School pupils plug servo leads into a row of twelve ports on a robot's controller, and a plug put in the wrong way round must not go in. The row is a strip 7.62 x 30.48 mm and 2.5 high with three pins at 2.54 mm for each lead, their tips 8.5 mm above the board. A plug is 7.82 mm wide and 2.44 thick, with a 0.7 mm bevel on both edges of one broad side. The board is 1.6 mm thick and has two 1.7 mm holes, 16.34 mm either way from the strip's middle along the row and 1.27 mm to one side of it. Seen from above, with the row running away from you and the holes left of its middle, a plug that is the right way round has its bevelled side toward you. Design the guide that fits over the strip, 40,000 a year.

The plugs' bevels are the only thing that tells one way round from the other, so the guide has to feel for them. I make a sleeve round the whole row with a small rib on both long walls at each port. A plug's bevels pass the ribs, and its square edges don't.

The sleeve is 8.5 mm high, level with the pin tips. The ribs begin under a flared mouth 0.5 mm deep, so they stop a turned plug with only 0.5 mm of pin inside it. Beside the plugs the walls are 1.14 mm after draft, with 0.1 mm play. The ribs fit closer: at the foot of the well their slopes clear a plug's bevels by only 0.04 mm. Mouldings and bought plugs vary by more than that, so I have the ribs' grooves in the mould's core cut small at first, and opened only after real plugs have been tried both ways round in all twelve ports.

ABS moulds such fine ribs and softens cleanly for heat staking. The foot grips the strip by 0.04 mm a side. Two 1.5 mm studs pass the board and are staked to 2.8 mm heads, so pulling a plug can't lift the sleeve. As the board's holes lie off the middle, a sleeve turned round doesn't go on.

CAD program (FreeCAD, mm):

```python
"""Servo shroud."""

import math
import FreeCAD as App
import Part
from FreeCAD import Vector

LEAD_IN = 0.5
BOARD_T = 1.6
PITCH = 2.54  # servo plugs
PORTS = 12
HEADER_H = 2.5
PLUG_W, PLUG_BEVEL = 3 * PITCH + 0.2, 0.7
SHROUD_WALL, SHROUD_H, SHROUD_PLAY, SHROUD_GRIP = 1.2, 8.5, 0.1, 0.04
STUD_D = 1.5
STUD_HEAD = (2.8, 0.65)
STUD_BOSS = 2.4
STUD_AT = (-PITCH / 2, 1.1)  # off the shroud's middle, so that a turned one finds no holes, and beyond the header's ends
DRAFT = math.tan(math.radians(1))


def post(diameter, height, spot):
    """A boss that is this wide at its spot and widens by its draft over height."""
    return Part.makeCone(diameter / 2, diameter / 2 + DRAFT * height, height, spot)


def polygon(points, z):
    """A closed wire through the points at height z."""
    return Part.makePolygon([Vector(x, y, z) for x, y in points + points[:1]])


def rectangle(width, depth, z):
    x, y = width / 2, depth / 2
    return polygon([(-x, -y), (x, -y), (x, y), (-x, y)], z)


def rounded_rectangle(width, depth, radius, z):
    x, y = width / 2 - radius, depth / 2 - radius
    corners = []
    for k, (u, v) in enumerate([(x, y), (-x, y), (-x, -y), (x, -y)]):
        angles = [math.radians(90 * k + a) for a in (0, 45, 90)]
        corners.append([Vector(u + radius * math.cos(a), v + radius * math.sin(a), z) for a in angles])
    edges = []
    for k, corner in enumerate(corners):
        edges.append(Part.Arc(*corner).toShape())
        edges.append(Part.LineSegment(corner[2], corners[(k + 1) % 4][0]).toShape())
    return Part.Wire(edges)


def shroud_room(ports):
    """The well for a row of plugs. At each port a rib on both walls fills the plug's bevels, so that it enters one way round only."""
    def outline(more):
        x, end, rib = PLUG_W / 2 + SHROUD_PLAY + more, ports * PITCH / 2 + SHROUD_PLAY + more, PLUG_BEVEL
        side = [(x - rib, -end), (x, rib - end)]
        for y in [(k - ports / 2) * PITCH for k in range(1, ports)]:
            side += [(x, y + more), (x - rib + 0.1, y + more), (x - rib + 0.1, y + 0.2), (x, y + rib + 0.1)]
        side += [(x, end)]
        return side + [(-u, v) for u, v in side[::-1]]

    well = Part.makeLoft(
        [polygon(outline((z - HEADER_H) * DRAFT * 0.6), z) for z in (HEADER_H, SHROUD_H)], True, True)
    width, depth = PLUG_W + 4 * SHROUD_PLAY, ports * PITCH + 4 * SHROUD_PLAY
    flare = 2 * LEAD_IN * math.tan(math.radians(25))
    lead_in = Part.makeLoft([
        rectangle(width, depth, SHROUD_H - LEAD_IN),
        rectangle(width + flare, depth + flare, SHROUD_H),
    ], True, True)
    return well.fuse(lead_in).removeSplitter()


def stud_spots(ports):
    return [Vector(STUD_AT[0], s * (ports * PITCH / 2 + STUD_AT[1]), 0) for s in (-1, 1)]


def shroud(ports):
    """A sleeve that is pressed over a pin header's strip and keys its plugs."""
    wall, (head_d, head_h) = SHROUD_PLAY + SHROUD_WALL, STUD_HEAD
    width, depth = PLUG_W + 2 * wall, ports * PITCH + 2 * wall
    inset = SHROUD_H * math.tan(math.radians(0.6))
    sleeve = Part.makeLoft([
        rounded_rectangle(width - 2 * inset, depth - 2 * inset, 1 - inset, 0),
        rounded_rectangle(width, depth, 1, SHROUD_H),
    ], True, True)
    sleeve = sleeve.multiFuse([post(STUD_BOSS, SHROUD_H, p) for p in stud_spots(ports)]).removeSplitter()
    sleeve = sleeve.cut(shroud_room(ports))

    header_w, header_l = 3 * PITCH - 2 * SHROUD_GRIP, ports * PITCH
    header = Part.makeBox(header_w, header_l, HEADER_H, Vector(-header_w / 2, -header_l / 2, 0))
    sleeve = sleeve.cut(header).removeSplitter()

    bottom = min(sleeve.Faces, key=lambda f: f.CenterOfMass.z)
    inner = [w for w in bottom.Wires if not w.isSame(bottom.OuterWire)][0]
    sleeve = sleeve.makeChamfer(0.3, inner.Edges)

    studs = []
    down = Vector(0, 0, -1)
    for p in stud_spots(ports):
        studs.append(Part.makeCylinder(STUD_D / 2, BOARD_T, p, down))
        studs.append(Part.makeCylinder(head_d / 2, head_h, p + Vector(0, 0, -BOARD_T), down))
    return sleeve.multiFuse(studs).removeSplitter()


def make_servo_shroud():
    return shroud(PORTS)


result = make_servo_shroud()
Part.show(result)
```
